- Links a robot's forked upper arm to its rolling forearm. Datum: elbow axis (y) at mid-width; x forward, z up.
- Fork: inner faces at y = ±52; crotch 143 mm from the axis.
- Right: elbow reducer, 85 mm pilot, face at y = −47, twelve M4 on a 77 mm circle. Left: bearing 110 × 13 mm, flush at y = 50.
- Front: roll reducer on z = 35, 90 mm flange seated at x = 63, twelve M3 on an 84 mm circle.
- Roll motor: 40 mm square, 100 mm long, axis z = −22, plate at x = 32, fitted from behind.
- Stop: a 10 mm pin at radius 63 reaches in to y = −36. With the arm straight it stands behind the axis, 6° low. From there it sweeps 112° over the top and 131° underneath, plus 1.5° each, then meets buffers that need 31° of arc and a round end.
- A 15 mm cable bundle enters through the bearing. The roll motor's two leads end here; the rest part at a plug plate and leave along the roll axis as a 13 mm bundle. The plate sits at x = −56 on two M3, at y = 33, z = 44 and 58.
- Top: the user's equipment, on four M4 at x = −40 and 58, y = ±28, z = 92.
- Peak torque 137 N m; 300 a year.

Two reducers at right angles, a bearing and a motor must share one stiff box. Sand-cast A356 forms it round a single core. It is then milled from five sides, which puts each seat where its axis needs it.

The body is 100 mm wide, so it clears each prong by 2 mm. Walls are 4 to 4.5 mm, and thicker behind the reducers. They thin to 3.5 mm at the nose's rim and between the stop groove and the rear face, and to 2.9 mm where the groove's end passes the roll reducer's bore. The elbow reducer bolts to an 8 mm wall. The roll reducer sits 23 mm deep in a round nose.

The rear is open by 84 × 138 mm, which lets the motor, its plate and the cable plugs in from behind. Four M4 threads round it take a cover.

The stop groove is 19 mm wide and 15 mm deep on a 59 mm radius. Its centreline runs through 317°: the pin's whole sweep plus a buffer at each end. The pin's tip clears its floor by 1 mm.

Two milled pads on top have four M4 threads.

The part in FreeCAD (millimetres):

```python
"""Elbow."""

import math

import FreeCAD as App
import Part
from FreeCAD import Vector


def ring(circle, count, first=0, centre=(0, 0)):
    """Points evenly spaced on a circle of that diameter."""
    return [polar(circle / 2, first + 360 * k / count, centre) for k in range(count)]


def polar(radius, angle, centre=(0, 0)):
    return (centre[0] + radius * math.cos(math.radians(angle)), centre[1] + radius * math.sin(math.radians(angle)))


def grid(xs, ys):
    return [(x, y) for x in xs for y in ys]


def both(size, middle=0):
    return (middle - size, middle + size)


def rounded(xs, ys, r):
    """A rectangle with round corners. An outline is a list of circles (x, y, r), anticlockwise, joined by tangents."""
    return [(xs[0] + r, ys[0] + r, r), (xs[1] - r, ys[0] + r, r), (xs[1] - r, ys[1] - r, r), (xs[0] + r, ys[1] - r, r)]


J4_Z = 35
J3_BACK, J3_FORWARD = 112, 131  # from straight; with a buffer at the end of its stroke, the forearm still clears the upper arm at any roll
OVERRUN = 1.5  # from the controller's limit to the buffers
J4 = (0, J4_Z)
CENTRE = (0, 0)
WALL, DRAFT, STOCK, LEAD_IN = 4, 1, 2, 0.5  # castings
HEAVY_WALL = 4.5  # a wall that thins with its draft away from the parting, and those beside the stop's groove
FACE_STOCK = 3
THREAD = {3: 0.5, 4: 0.7, 5: 0.8, 6: 1, 8: 1.25, 10: 1.5}  # coarse pitches
CLEAR = {3: 3.4, 4: 4.5, 5: 5.5, 6: 6.6, 8: 9, 10: 11}  # ISO 273 medium
DRILL_POINT = 140
WIDE_PLAY = 0.07  # a seat that is too wide for the boring head is milled, and gets more play
ZERO_D, ZERO_DEPTH = 4, 5  # a reamed hole on each side of every joint: an axis is mastered with a gauge in both
J3_UNIT_SPLINE, J3_UNIT_INNER, J3_UNIT_COUNT = 85, 77, 12
J4_UNIT_FLANGE, J4_UNIT_SPLINE, J4_UNIT_NOSE, J4_UNIT_THICK = 90, 70, 11, 16
J4_UNIT_OUTER, J4_UNIT_COUNT, J4_UNIT_COVER = 84, 12, 2.5
J3_SUPPORT_OUTER, J3_SUPPORT_WIDTH = 110, 13
J3_FACE = -47
J3_STOP_R = 63
J3_STOP_ANGLE = 186
J3_STOP_D = 10
GROOVE_R = 59
GROOVE = 19
GROOVE_H = 15
BUFFER_ARC = 31
ELBOW_HALF, ELBOW_EDGE, BELLY_R, ELBOW_TOP, ELBOW_FRONT = 50, 13, 77, 89, 83
ELBOW_SEAM = -72
NOSE_D = 97
NOSE_X = 86
ELBOW_SIDE = [(-100, 16 - BELLY_R, 16), (0, 0, BELLY_R), (ELBOW_FRONT - 16, 14, 16), (ELBOW_FRONT - 16, ELBOW_TOP - 16, 16), (-35, ELBOW_TOP - 70, 70), (-100, 0, 16)]
ELBOW_OPENING = rounded(both(42), (-68, 70), 16)
ELBOW_COVER_SCREWS = grid(both(43.5), both(57))
TOP_PADS, TOP_PAD_W, TOP_PAD_HALF, TOP_PAD_Z = (-40, 58), 14, 38, 92
TOP_PAD_SCREWS = grid(TOP_PADS, both(28))
ELBOW_SEAT, ELBOW_WALL_X, J4_FACE, J4_PLATE_X = -39, 52, 90, 32
ELBOW_HOLE = 64
ELBOW_CORNERS, CORNER_D, CORNER_X = grid(both(37.5), [77]), 12, 75  # cored beside the J4 reducer
J4_POSTS = grid(both(22), (-47, 60))
ELBOW_ZERO = (0, -25)
PLUG_PLATE_X = -56
PLUG_POSTS = grid([33], (44, 58))
RIGHT = "-Y"
LEFT = "+Y"
TOP = "+Z"
FRONT = "+X"
REAR = "-X"
AIR = 3  # a cut starts so far above its top


def spot(side, point, level):
    """A point on a side or across an axis: (x, z) seen along Y, (x, y) along Z, (y, z) along X; level is the third coordinate."""
    a, b = point[:2]
    return Vector(*{"X": (level, a, b), "Y": (a, level, b), "Z": (a, b, level)}[side[-1]])


def outward(side):
    return spot(side, CENTRE, -1 if side[0] == "-" else 1)


def headings(outline):
    """The angle of the tangent from each circle to the next."""
    pairs = zip(outline, outline[1:] + outline[:1])
    return [math.degrees(math.atan2(b[1] - a[1], b[0] - a[0]) + math.asin((a[2] - b[2]) / math.dist(a[:2], b[:2]))) for a, b in pairs]


def arcs(outline):
    """Start, middle and end of the arc on each circle."""
    ways = headings(outline)
    for (x, y, r), enter, leave in zip(outline, ways[-1:] + ways, ways):
        turn = (leave - enter) % 360
        yield [polar(r, enter + turn * f - 90, (x, y)) for f in (0, 0.5, 1)]


def shrunk(outline, by, least=3):
    """The outline moved inward; a corner keeps the least radius."""
    ways, out = headings(outline), []
    for (x, y, r), enter, leave in zip(outline, ways[-1:] + ways, ways):
        lack = max(least - (r - by), 0)
        turn = (leave - enter) % 360
        out.append((*polar(lack and lack / math.cos(math.radians(turn / 2)), enter + turn / 2 + 90, (x, y)), r - by + lack))
    return out


def sketch(axis, outline, level):
    """The wire of an outline, across an axis."""
    if len(outline) == 1:
        return Part.Wire(Part.makeCircle(outline[0][2], spot(axis, outline[0], level), outward(axis)))
    corners = [[spot(axis, point, level) for point in arc] for arc in arcs(outline)]
    edges = []
    for corner, following in zip(corners, corners[1:] + corners[:1]):
        edges.append(Part.Arc(*corner).toShape())
        edges.append(Part.LineSegment(corner[2], following[0]).toShape())
    return Part.Wire(edges)


def edges_at(body, axis, levels):
    """The edges that lie across an axis at one of the levels."""
    way = outward(axis)
    return [e for e in body.Edges if any(abs(e.CenterOfMass.dot(way) - level) < 1e-4 for level in levels)]


def prism(axis, outline, levels, draft=0, edge=0):
    """An outline drawn out along an axis from the first level to the second; it leans in by the draft, and its far edge is rounded."""
    wire = sketch(axis, outline, levels[0])
    if draft:
        lean = abs(levels[1] - levels[0]) * math.tan(math.radians(draft))
        body = Part.makeLoft([wire, sketch(axis, shrunk(outline, lean, 0), levels[1])], True, True)
    else:
        body = Part.Face(wire).extrude(spot(axis, CENTRE, levels[1] - levels[0]))
    if edge:
        body = body.makeFillet(edge, edges_at(body, axis, levels[1:]))
    return body


def cored(axis, outline, levels, edge):
    """A prism with both its edges rounded, as a core forms it."""
    body = prism(axis, outline, levels)
    return body.makeFillet(edge, edges_at(body, axis, levels))


def drafted(outline, half, edge=0):
    """A side outline drawn out both ways from the parting at y = 0."""
    body = prism("Y", outline, (0, half), DRAFT, edge)
    return body.fuse(body.mirror(Vector(0, 0, 0), Vector(0, 1, 0))).removeSplitter()


def rods(axis, points, d, levels):
    return [prism(axis, [(*point, d / 2)], levels) for point in points]


def block(xs, ys, zs):
    return Part.makeBox(xs[1] - xs[0], ys[1] - ys[0], zs[1] - zs[0], Vector(xs[0], ys[0], zs[0]))


def point_length(d):
    return d / 2 / math.tan(math.radians(DRILL_POINT / 2))


def holes(side, points, top, at):
    """Round cuts into a side; points are their half section (radius, z), with the top at z = 0."""
    section = Part.makePolygon([Vector(r, 0, z) for r, z in [(0, 0), *points, (0, 0)]])
    tool = Part.Face(section).revolve(Vector(0, 0, 0), Vector(0, 0, 1), 360)
    turn = App.Rotation(Vector(0, 0, 1), outward(side))
    return [tool.transformed(App.Placement(spot(side, point, top), turn).toMatrix()) for point in at]


def bore(side, d, top, floor, at, fit=False):
    r, depth = d / 2, abs(top - floor)
    mouth = [(r + LEAD_IN, 0), (r, -LEAD_IN)] if fit else [(r, 0)]
    return holes(side, [*mouth, (r, -depth), (0, -depth)], top, at)


def tap(side, d, top, floor, at, spare=3):
    """A blind thread is drilled its spare pitches deeper than it is tapped."""
    r, depth = d / 2, abs(top - floor)
    core, drilled = r - THREAD[d] / 2, depth + spare * THREAD[d]
    return holes(side, [(r, 0), (r, -depth), (core, -depth), (core, -drilled), (0, -drilled - point_length(2 * core))], top, at)


def zero_hole(side, top, at):
    """It goes toward the middle of its link, or down."""
    r = ZERO_D / 2
    return holes(side, [(r, 0), (r, -ZERO_DEPTH), (0, -ZERO_DEPTH - point_length(ZERO_D))], top, [at])


def facing(side, level):
    up = 1 if side[0] == "+" else -1
    return [prism(side[1], rounded(both(600), both(600), 5), (level, level + 30 * up))]


def groove(radius, width, top, floor, angles):
    """An arc-shaped slot with round ends, cut along Y."""
    first, last = angles
    middle = (first + last) / 2
    inner, outer = both(width / 2, radius)
    outline = [
        (polar(outer, first), polar(outer, middle), polar(outer, last)),
        (polar(outer, last), polar(width / 2, last + 90, polar(radius, last)), polar(inner, last)),
        (polar(inner, last), polar(inner, middle), polar(inner, first)),
        (polar(inner, first), polar(width / 2, first - 90, polar(radius, first)), polar(outer, first)),
    ]
    wire = Part.Wire([Part.Arc(*(spot("Y", point, top) for point in arc)).toShape() for arc in outline])
    return [Part.Face(wire).extrude(Vector(0, floor - top, 0))]


def elbow_skin():
    skin = drafted(ELBOW_SIDE, ELBOW_HALF, ELBOW_EDGE)
    skin = skin.fuse(rods("X", [J4], NOSE_D, (50, NOSE_X + 8))).removeSplitter()
    for x in TOP_PADS:
        pad = drafted(rounded(both(TOP_PAD_W / 2, x), (ELBOW_TOP - 14, TOP_PAD_Z + STOCK), 3), TOP_PAD_HALF, 2)
        skin = skin.fuse(pad).removeSplitter()
    return skin.common(drafted(rounded((ELBOW_SEAM - FACE_STOCK, NOSE_X + FACE_STOCK), both(120), 5), 60))


J3_BEARING_Y = ELBOW_HALF - J3_SUPPORT_WIDTH
J4_SEAT = J4_FACE - J4_UNIT_NOSE - J4_UNIT_THICK


def elbow_room():
    room = cored("Y", shrunk(ELBOW_SIDE, HEAVY_WALL), both(ELBOW_HALF - WALL), ELBOW_EDGE - WALL)
    room = room.common(block((ELBOW_SEAM + 5, NOSE_X), both(60), both(100)))
    room = room.cut(block((ELBOW_WALL_X, NOSE_X), both(60), (0, 100)))  # the wall of the J4 reducer; the belly is hollow under it
    room = room.cut(rods("X", [J4], J4_UNIT_FLANGE + 2 * WALL, (ELBOW_WALL_X, NOSE_X)))
    for corner in ELBOW_CORNERS:
        room = room.fuse(prism("X", [(*corner, CORNER_D / 2)], (ELBOW_WALL_X - 1, CORNER_X), edge=4)).removeSplitter()
    room = room.cut(rods("Y", [CENTRE], 2 * GROOVE_R, (-ELBOW_HALF, ELBOW_SEAT + STOCK - 0.5)))  # the hub of the J3 reducer
    room = room.fuse(prism("X", ELBOW_OPENING, (ELBOW_SEAM - 6, ELBOW_SEAM + 9))).removeSplitter()
    # the wall behind the groove of the J3 stop
    inner, outer = (rods("Y", [CENTRE], d, (-ELBOW_HALF, GROOVE_H + WALL - ELBOW_HALF))[0] for d in both(GROOVE + 2 * HEAVY_WALL, 2 * GROOVE_R))
    room = room.cut(outer.cut(inner))
    for y, z in PLUG_POSTS:  # fingers from the left wall carry the plug plate
        room = room.cut(prism("X", [(y, z, 4), (ELBOW_HALF, z, 4)], (PLUG_PLATE_X + 1.5, PLUG_PLATE_X + 9)))
    room = room.cut(rods("X", PLUG_POSTS, 7, (PLUG_PLATE_X - STOCK, PLUG_PLATE_X + 2)))
    room = room.cut(rods("X", ELBOW_COVER_SCREWS, 11, (ELBOW_SEAM, ELBOW_SEAM + 15)))
    room = room.cut(rods("X", J4_POSTS, 9, (J4_PLATE_X - STOCK, ELBOW_WALL_X + 10)))
    room = room.cut(rods("Z", TOP_PAD_SCREWS, 10, (TOP_PAD_Z - 13, ELBOW_TOP)))
    room = room.cut(rods("Z", [ELBOW_ZERO], 3 * ZERO_D, (ELBOW_TOP - ZERO_DEPTH - 4, ELBOW_TOP)))
    room = room.cut(rods("Y", [CENTRE], J3_SUPPORT_OUTER + 2 * WALL, (J3_BEARING_Y - 4, 60)))
    for opening in (
        rods("Y", [CENTRE], J3_SUPPORT_OUTER - 8, (20, J3_BEARING_Y + 3)),
        rods("Y", [CENTRE], J3_SUPPORT_OUTER - 2 * STOCK, (J3_BEARING_Y + STOCK, ELBOW_HALF + 3)),
        rods("Y", [CENTRE], ELBOW_HOLE, (-ELBOW_HALF - 3, 0)),
        rods("X", [J4], ELBOW_HOLE, (ELBOW_WALL_X - 1, J4_SEAT + 3)),
        rods("X", [J4], J4_UNIT_FLANGE - 2 * STOCK, (J4_SEAT + STOCK, NOSE_X + 6)),
    ):
        room = room.fuse(opening).removeSplitter()
    return room


PIN_ANGLE = math.degrees(math.asin(J3_STOP_D / 2 / J3_STOP_R))
BUFFER_ANGLES = {-1: J3_STOP_ANGLE - J3_BACK - OVERRUN - PIN_ANGLE, 1: J3_STOP_ANGLE + J3_FORWARD + OVERRUN + PIN_ANGLE}  # of their faces
GROOVE_ANGLES = [a + way * BUFFER_ARC for way, a in BUFFER_ANGLES.items()]


def make_elbow():
    elbow = elbow_skin().cut(elbow_room())
    for tools in (
        # pilot of the J3 reducer
        bore(RIGHT, J3_UNIT_SPLINE, -ELBOW_HALF, J3_FACE, [CENTRE], fit=True),
        # seat of the screw heads
        rods("Y", [CENTRE], 87, (ELBOW_SEAT, ELBOW_SEAT + 4)),
        # groove of the J3 stop
        groove(GROOVE_R, GROOVE, -ELBOW_HALF, GROOVE_H - ELBOW_HALF, GROOVE_ANGLES),
        # J3 reducer
        bore(RIGHT, CLEAR[4], J3_FACE, ELBOW_SEAT, ring(J3_UNIT_INNER, J3_UNIT_COUNT, 180 / J3_UNIT_COUNT)),
        # seat of the J3 bearing: it is bonded with retaining compound
        bore(LEFT, J3_SUPPORT_OUTER + WIDE_PLAY, ELBOW_HALF, J3_BEARING_Y, [CENTRE], fit=True),
        # nose
        facing(FRONT, NOSE_X),
        # seat of the J4 reducer
        bore(FRONT, J4_UNIT_FLANGE, NOSE_X, J4_SEAT, [J4], fit=True),
        # room for its input cover
        bore(FRONT, J4_UNIT_SPLINE - 3, J4_SEAT, J4_SEAT - J4_UNIT_COVER - 1, [J4]),
        # J4 reducer
        tap(FRONT, 3, J4_SEAT, J4_SEAT - 7, ring(J4_UNIT_OUTER, J4_UNIT_COUNT, 180 / J4_UNIT_COUNT, J4)),
        # seat of the cover
        facing(REAR, ELBOW_SEAM),
        # seats of the motor plate
        bore(REAR, 13, J4_PLATE_X - AIR, J4_PLATE_X, J4_POSTS),
        # seats of the plug plate
        bore(REAR, 8, PLUG_PLATE_X - AIR, PLUG_PLATE_X, PLUG_POSTS),
        # cover
        tap(REAR, 4, ELBOW_SEAM, ELBOW_SEAM + 10, ELBOW_COVER_SCREWS),
        # motor plate
        tap(REAR, 3, J4_PLATE_X, J4_PLATE_X + 8, J4_POSTS),
        # plug plate, threaded through
        bore(REAR, 3, PLUG_PLATE_X, PLUG_PLATE_X + 9, PLUG_POSTS),
        # pads for the user's equipment
        facing(TOP, TOP_PAD_Z),
        # zero holes of J3 and J4
        zero_hole(TOP, ELBOW_TOP, ELBOW_ZERO),
        zero_hole(TOP, TOP_PAD_Z, (TOP_PADS[1], 0)),
        # user's equipment
        tap(TOP, 4, TOP_PAD_Z, TOP_PAD_Z - 8, TOP_PAD_SCREWS),
    ):
        elbow = elbow.cut(tools)
    return elbow.removeSplitter()


result = make_elbow()
Part.show(result)
```
